- A back-up stop on the upright post of a microscope stand. If the pin that carries the stand's sliding block is ever missing, the block comes to rest on this part.
- The post is ground stainless bar, 24.96 mm in diameter. The part slides on it and is fixed by hand at any height below the pin.
- The hand knob is given: 26 mm in diameter, with an M6 stud 16 mm long that presses on the post with about 830 N.
- The block has a 25 mm bore and a flat underside at least 44 mm wide. Block, arm and microscope weigh 45 N together.
- It must not scratch the post or tilt on it.
- Indoors, handled daily; 60 a year.

Friction has to hold 45 N. The knob's 830 N acts at its tip and again on the far side of the bore; at a friction of 0.15 that holds 2 x 0.15 x 830 = 250 N.

A plain ring does this, with a brass pad under the knob's stud. I turn it from 6061, which is softer than the stainless post, and coat its outside only. The bore is reamed to 25 and stays bare, so it slides with 0.04 mm of play. Its length of 28 exceeds the bore, which keeps the ring square, and covers the 26 mm knob.

The outside is 44 mm. That leaves a 9.5 mm wall. The pad takes 3 mm of it, so the stud has 6.5 mm of M6 thread in aluminium, about one diameter, and holds the knob 9.5 mm clear of the ring. The tapped hole is at mid-height, through one wall only. Both outer edges are chamfered 1 mm for the hand.

Without the pad, the knob's steel stud would turn on the bar under 830 N and score it. The pad is a loose brass disc, 4.8 mm in diameter and 3 mm thick, one with each ring. It passes through the M6 thread, whose core is 4.9 mm at least, and goes in ahead of the stud once the ring is on the post, which keeps it from falling through.

CAD program (build123d, mm):

```python
"""Post collar."""

from build123d import *

Y = Vector(0, 1, 0)
Z = Vector(0, 0, 1)
ADD = Mode.ADD
CUT = Mode.SUBTRACT
ORIGIN = (0, 0, 0)
BAR_D = 25
COLLAR = (44, 28)
KNOB_THREAD = 6


def rods(starts, way, d, length, mode=ADD):
    with Locations(*[Plane(start, z_dir=way).location for start in starts]):
        Cylinder(d / 2, length, align=(Align.CENTER, Align.CENTER, Align.MIN), mode=mode)


def bores(starts, way, d, depth):
    rods(starts, way, d, depth, CUT)


d, height = COLLAR
with BuildPart() as part:
    rods([ORIGIN], Z, d, height)
    chamfer(part.edges().filter_by(GeomType.CIRCLE), 1)
    bores([ORIGIN], Z, BAR_D, height)
    bores([(0, 0, height / 2)], -Y, KNOB_THREAD, d)  # a loose brass pad, 4.8 x 3, goes in ahead of the knob's stud

result = part.part
```
